At its upper end, each arm of a motorcycle lift swings through 58 degrees under the deck. The arm's plate is 7.94 mm thick and has a 22.1 mm hole. The bush is the bearing in that hole. An M12 bolt clamps it between a flat lug on the deck, outside the plate, and a 24 mm washer inside. Arm and deck are welded frames, and each plate may stand up to about 2 mm to either side of its true place. The load is about 10 kN along the arm. There are four of these pivots on a table, so 6,000 bushes a year, and the surroundings are damp.

The bush has to stay clamped while the plate turns and floats on it, so it must be longer than the plate is thick. I allow 2.5 mm at each side for the scatter of the frames, which makes it 12.94 mm long.

The outside is 21.7 mm, 0.4 mm loose in the plate. The washer still overlaps the plate's hole and keeps the arm on. The pressure is 10 kN / (21.7 × 7.94), about 58 MPa, modest for a slow swing. The plate's middle may stand up to 8.5 mm from the lug, which bends the bush with 85 Nm, about 95 MPa.

C45 is harder than the plate that rubs on it. The bush is turned from bar, drilled 12.5 mm for the bolt and chamfered 0.5 mm at its edges. Zinc plating keeps off rust without filling the clearance as paint would.

The model, in CadQuery:

```python
"""Upper bush."""

import cadquery as cq

HEAVY = 7.94
EDGE = 0.5  # chamfer of turned edges

ARM_Y = 178
ARM_IN, ARM_OUT = ARM_Y - HEAVY / 2, ARM_Y + HEAVY / 2
UPPER_BORE = 22
ARM_FLOAT = 2.5
UPPER_BUSH_Y = ARM_IN - ARM_FLOAT
LUG_Y = ARM_OUT + ARM_FLOAT

length = LUG_Y - UPPER_BUSH_Y

result = (
    cq.Workplane("XY")
    .circle((UPPER_BORE - 0.3) / 2)
    .circle(12.5 / 2)
    .extrude(length)
    .faces("|Z")
    .edges()
    .chamfer(EDGE)
)
```
